This plate closes the top of a small racing quadcopter and carries its battery. The datum is a point on the centreline, with x to the side and y aft, in mm.

- Four posts with M3 threads end under it at (±14.5, -38) and (±14, 37.5).
- Two camera side plates reach up through it with tabs 2 wide and 5 long, centred at (±10.5, -33.5), 2 mm high. Ahead of y = -39.8 the side plates themselves rise past this level.
- The camera head between them sweeps back to y = -40.9 at this level.
- An 80 g battery lies on top, held by a strap 10 wide round y = 2. Full thrust presses it down with 5.5 N.
- Propeller discs of 38 radius turn just below, about (±59, ±40). Stay clear of them in plan.
- An antenna cup begins at y = 48 at this level. Its edge overhangs to y = 45.2, 3.5 above the plate, which is lowered past it.
- The battery's plug stands up through this level at (-13.6, 48.4) and begins at y = 43.
- Antennas are close by, so the plate must not screen them.
- Keep it light. 2,000 a year.

The battery's 5.5 N is a small load, and metal would screen the antennas, so I rout the plate from 2 mm phenolic laminate. That thickness also brings the camera tabs flush with the upper face.

The tab slots are 2.3 by 5.3 mm, which leaves 0.15 mm play a side. A 1.2 mm hole in each corner clears what the round cutter would leave, so square tabs seat fully. The strap passes through two slots of 12 by 1.8 mm at x = ±11.8 and runs under the plate, so it pulls on the wide middle and not on the narrow rims.

The outline widens at the posts, leaving at least 1.5 mm of material outside each 3.2 mm screw hole, and draws in between them. The front is notched behind the camera. Hexagons and chevrons take out weight. The hexagons' corners are rounded to 0.8 mm for the cutter. The chevrons are only 1.1 mm wide and take a 1 mm cutter. Four countersunk holes lie on a 20 mm square about y = 2.

The part in FreeCAD (millimetres):

```python
"""Top plate."""

import math

import FreeCAD as App
import Part
from FreeCAD import Vector

TOP_T = 2
SIDE_T = 2
FRONT_POST, REAR_POST = (14.5, -38), (14, 37.5)
M3_CLEAR = 3.2
STACK_PITCH = 20
TOP_OUTLINE = [
    (5, -27.5, 5), (7.3, -31.5, 4), (7.3, -39.6, 1.2), (11.8, -39.6, 1), (13.2, -41.7, 1.5), (18.2, -41.7, 3.4), (18.2, -35.5, 3), (14.8, -32, 8),
    (14.3, -23.5, 3), (12, -20.5, 4), (12, -13.5, 4), (14.3, -10.5, 4), (14.3, 13.5, 4), (11.8, 16.8, 5), (11.8, 26, 22), (17.6, 35.5, 4),
    (17.6, 41, 3.3), (12.5, 41, 3), (9.5, 40.3, 3), (5.6, 45.2, 1), (3, 40.3, 3.5)]
TOP_CENTRE = 2  # middle of the top plate's hole pattern
SINK_HOLE, SINK_D = 3.4, 6.2
HEXAGONS = [(0, 0, 3.4), (0, 17.3, 3.4), (7.5, 17.3, 2.1), (3.2, 9.5, 2.1), (6.5, 2.8, 1.8)]  # x, y, radius over the corners; mirrored both ways
HEXAGON_R = 0.8  # the cutter's radius
STRAP_SLOT_X, STRAP_SLOT = 11.8, (12, 1.8)
CHEVRON_Y, CHEVRON_PITCH, CHEVRON_SPAN, CHEVRON_RISE, CHEVRON_W = 28, 4.3, 4.5, 2, 1.1
PIVOT_Y = -50
CAMERA_W = 19  # micro camera standard, M2 side threads
TAB_L = 5
TAB_PLAY = 0.15
TAB_SLOT, TAB_SLOT_X = (SIDE_T + 2 * TAB_PLAY, TAB_L + 2 * TAB_PLAY), (CAMERA_W + SIDE_T) / 2
TOP_TAB = 14
TAB_RELIEF, RELIEF_INSET = 1.2, 0.25  # drilled in the corners of the tab slots


def rounding(before, corner, after, radius):
    """Start, middle and end of the arc that rounds a corner."""
    back, on = (before - corner).normalize(), (after - corner).normalize()
    half = back.getAngle(on) / 2
    return corner + back * (radius / math.tan(half)), corner + (back + on).normalize() * (radius / math.sin(half) - radius), corner + on * (radius / math.tan(half))


def outline(corners):
    """A face from corners (x, y, radius)."""
    points = [Vector(x, y, 0) for x, y, _ in corners]
    arcs = [rounding(points[k - 1], points[k], points[(k + 1) % len(points)], corner[2]) for k, corner in enumerate(corners)]
    edges = []
    for k, arc in enumerate(arcs):
        edges.append(Part.LineSegment(arcs[k - 1][2], arc[0]).toShape())
        edges.append(Part.Arc(*arc).toShape())
    return Part.Face(Part.Wire(edges))


def both_sides(half):
    return half + [(-x, y, r) for x, y, r in reversed(half)]


def pair(x, y):
    return [(x, y), (-x, y)]


def four(x, y):
    return pair(x, y) + pair(x, -y)


def stack_holes(centre=0):
    return [(x, y + centre) for x, y in four(STACK_PITCH / 2, STACK_PITCH / 2)]


def tab_slots(tab):
    return pair(TAB_SLOT_X, PIVOT_Y + tab + TAB_L / 2)


def slot_reliefs(tab):
    return [(x + u, y + v) for x, y in tab_slots(tab) for u, v in four(*(side / 2 - RELIEF_INSET for side in TAB_SLOT))]


def hexagon(radius):
    return outline([(radius * math.sin(k * math.pi / 3), radius * math.cos(k * math.pi / 3), HEXAGON_R) for k in range(6)])


def slot(start, end, width):
    """A round-ended slot's face, from one end's centre to the other's."""
    along = (end - start).normalize() * (width / 2)
    across = Vector(-along.y, along.x, 0)
    return Part.Face(Part.Wire([
        Part.LineSegment(start - across, end - across).toShape(),
        Part.Arc(end - across, end + along, end + across).toShape(),
        Part.LineSegment(end + across, start + across).toShape(),
        Part.Arc(start + across, start - along, start - across).toShape()]))


up = Vector(0, 0, TOP_T)
plate = outline(both_sides(TOP_OUTLINE)).extrude(up)
hexagons = [(hexagon(r), sorted({(a, b + TOP_CENTRE) for a, b in four(x, y)})) for x, y, r in HEXAGONS]

cuts = []
for window, places in hexagons:
    cuts += [window.translated(Vector(x, y, 0)).extrude(up) for x, y in places]
reach = Vector(0, (STRAP_SLOT[0] - STRAP_SLOT[1]) / 2, 0)
for x, y in pair(STRAP_SLOT_X, TOP_CENTRE):
    cuts.append(slot(Vector(x, y, 0) - reach, Vector(x, y, 0) + reach, STRAP_SLOT[1]).extrude(up))
for x, y in tab_slots(TOP_TAB):
    cuts.append(Part.makeBox(*TAB_SLOT, TOP_T, Vector(x - TAB_SLOT[0] / 2, y - TAB_SLOT[1] / 2, 0)))
for k in range(3):
    peak = Vector(0, CHEVRON_Y + k * CHEVRON_PITCH, 0)
    for x, y in pair(CHEVRON_SPAN, -CHEVRON_RISE):
        cuts.append(slot(peak, peak + Vector(x, y, 0), CHEVRON_W).extrude(up))
for x, y in slot_reliefs(TOP_TAB):
    cuts.append(Part.makeCylinder(TAB_RELIEF / 2, TOP_T, Vector(x, y, 0)))
for x, y in pair(*FRONT_POST) + pair(*REAR_POST):
    cuts.append(Part.makeCylinder(M3_CLEAR / 2, TOP_T, Vector(x, y, 0)))
for x, y in stack_holes(TOP_CENTRE):
    cuts.append(Part.makeCylinder(SINK_HOLE / 2, TOP_T, Vector(x, y, 0)))
    cuts.append(Part.makeCone(0, SINK_D / 2, SINK_D / 2, Vector(x, y, TOP_T - SINK_D / 2)))  # 90 degrees

for tool in cuts:
    plate = plate.cut(tool)

result = plate.removeSplitter()
Part.show(result)
```
